An encoder sits behind a motor under a plastic cover, and the joint must keep out dust, wiping water and traces of oil. This seal lies in that joint. Dimensions are from the shaft axis.

- One side: a flat aluminium face, free to 39 mm from the axis all round, and at the top to 39 mm up over a width of 40 mm, but for an open M4 hole there, centred 20.75 mm to one side and 35.9 mm up. Four pegs that centre the cover stand on the face, and reach 34.8 mm from the axis.
- Other side: the cover's rim, 2 mm wide. Outside it is Ø74, joined to a pad 38 mm wide that reaches 38 mm above the axis.
- Four M3 screws on Ø62 at 45° pull the cover down. Round each, the cover has a column Ø9.6 that ends level with the rim, and on its end a stop foot Ø5.7 that holds the faces 1.55 mm apart.
- The wires inside need all the room within the rim.
- Static joint, opened only for repairs.
- Quantity: 8,000 a year.

Oil rules out the cheaper general-purpose rubbers, so this is NBR. The shape is flat, so a steel-rule die cuts it from sheet and no mould is needed.

The feet fix the gap at 1.55 mm. Sheet 2 mm thick is then squeezed by 22%, enough to follow a moulded rim without bowing it between four small screws.

The band follows the rim's inner edge and stands 1 mm beyond its outer edge. It is 3 mm wide, but all the spare lies outside the rim: the eyelets' play of 0.15 mm on the feet can bare that much of the rim's inner edge, and 1.85 mm of its 2 mm stays covered. Beside the pad, the M4 hole reaches 0.25 mm under the rim, so the seal there is 1.75 mm wide, or 1.6 mm with that play. The hole lies outside this strip, so the joint is still closed. Four eyelets, Ø10 with Ø6 holes, grow inwards from the band. They slip over the 5.7 mm feet, locate the gasket while the cover goes on, and seal round the screws.

CAD program (CadQuery, mm):

```python
"""Cover gasket."""

import cadquery as cq

COVER_CIRCLE = 62
GASKET_T = 2
COVER_D = 74
WALL = 2
PAD_W, PAD_TOP = 38, 38


def cover_outline(inset):
    pad_h = PAD_TOP - inset
    pad = (
        cq.Workplane("XY")
        .center(0, pad_h / 2)
        .rect(PAD_W - 2 * inset, pad_h)
        .extrude(GASKET_T)
    )
    return cq.Workplane("XY").circle(COVER_D / 2 - inset).extrude(GASKET_T).union(pad)


def screw_circles(radius):
    return (
        cq.Workplane("XY")
        .polarArray(COVER_CIRCLE / 2, 45, 360, 4)
        .circle(radius)
        .extrude(GASKET_T)
    )


gasket = (
    cover_outline(-1)
    .cut(cover_outline(WALL))
    .union(screw_circles(5))
    .cut(screw_circles(3))
)

result = gasket
```
